This plate is the base of a carriage that runs along a beam and carries a forward-reaching arm, which tips it with up to 100 N m about the beam. Take x along the beam, y across it, from the middle of the plate's underside. It rests on two spacers that cover |y| = 22 to 66, and M5 screws go down through them at x = ±23 and ±59, y = ±28 and ±60; more M5 screws hold a nut housing below at x = −20 and −6, y = ±12. Two uprights, 160 mm long and 22 mm thick, stand on it at y = ±84, each with M6 at x = ±70 and an 8 mm dowel at x = 0. A cable arm hangs below on M5 at x = −30 and 45, y = 84. Between the uprights runs a fixed cover: a rib 30 mm wide under its middle comes down to 19.5 mm above the underside, and its bent-down edges, at |y| = 68.5 to 70, to 18 mm. 120 are needed a year.

The cover leaves little height, so the plate is 15 mm thick and clears the cover's edges by 3 mm and its rib by 4.5 mm. An M5 head is 5 mm high and would strike the rib above the housing's four screws, so these heads sink into the plate. The sixteen guide screws lie clear of rib and edges, but sink too, which keeps the top flat. The guide screws keep 7 mm of metal under their heads, the housing's 6 mm.

Strength isn't critical. The tipping load puts 100 / 0.168 = 595 N on an upright, 18 mm outside the spacer's edge. On a section of 160 × 15 mm that is 1.8 MPa.

The plate is 160 × 190 mm, flush with the uprights outside, and milled from 6061-T6 plate, then anodised. The uprights' M6 and the cable arm's M5 holes are threaded right through, so no nuts are needed. The two 8 mm dowels are pressed in here and take the side loads of the uprights.

The model, in CadQuery:

```python
"""Saddle."""

import cadquery as cq


def grid(us, vs):
    return [(u, v) for u in us for v in vs]


def both(size, centre=0):
    return (centre - size, centre + size)


CLEAR = {3: 3.4, 4: 4.5, 5: 5.5, 6: 6.6, 8: 9}
SINK = {3: 6.5, 4: 7.5, 5: 9.5, 6: 11}
X_GUIDE_ACROSS = 32
X_GUIDE_ALONG = 36
FOOT_GRIP = 6
HOUSING_SCREWS = grid(both(12), (20, 34))
X_RAIL_Y = both(44)
X_BLOCK_X = both(41)
X_HOUSING = -40
CARRIAGE_L = 160
CARRIAGE_W = 190
SADDLE_T = 15
CHEEK = 22
SPACER_SCREWS = [(x + dx, dy) for x in X_BLOCK_X for dx, dy in grid(both(X_GUIDE_ALONG / 2), both(X_GUIDE_ACROSS / 2))]
X_BLOCK_SCREWS = [(x, y + dy) for y in X_RAIL_Y for x, dy in SPACER_SCREWS]
X_HOUSING_SCREWS = [(X_HOUSING + along, across) for across, along in HOUSING_SCREWS]
CHEEK_Y, CHEEK_SCREWS, CHEEK_DOWEL = both((CARRIAGE_W - CHEEK) / 2), both(70), (8, 40)
ARM_SCREWS = grid((-30, 45), CHEEK_Y[1:])


result = (
    cq.Workplane("XY")
    .box(CARRIAGE_L, CARRIAGE_W, SADDLE_T, centered=(True, True, False))
    .faces(">Z")
    .workplane()
    .pushPoints(X_BLOCK_SCREWS)
    .cboreHole(CLEAR[5], SINK[5], SADDLE_T - 7)
    .pushPoints(X_HOUSING_SCREWS)
    .cboreHole(CLEAR[5], SINK[5], SADDLE_T - FOOT_GRIP)
    .pushPoints(grid(CHEEK_SCREWS, CHEEK_Y))
    .hole(6)
    .pushPoints(grid([0], CHEEK_Y))
    .hole(CHEEK_DOWEL[0])
    .pushPoints(ARM_SCREWS)
    .hole(5)
)
```
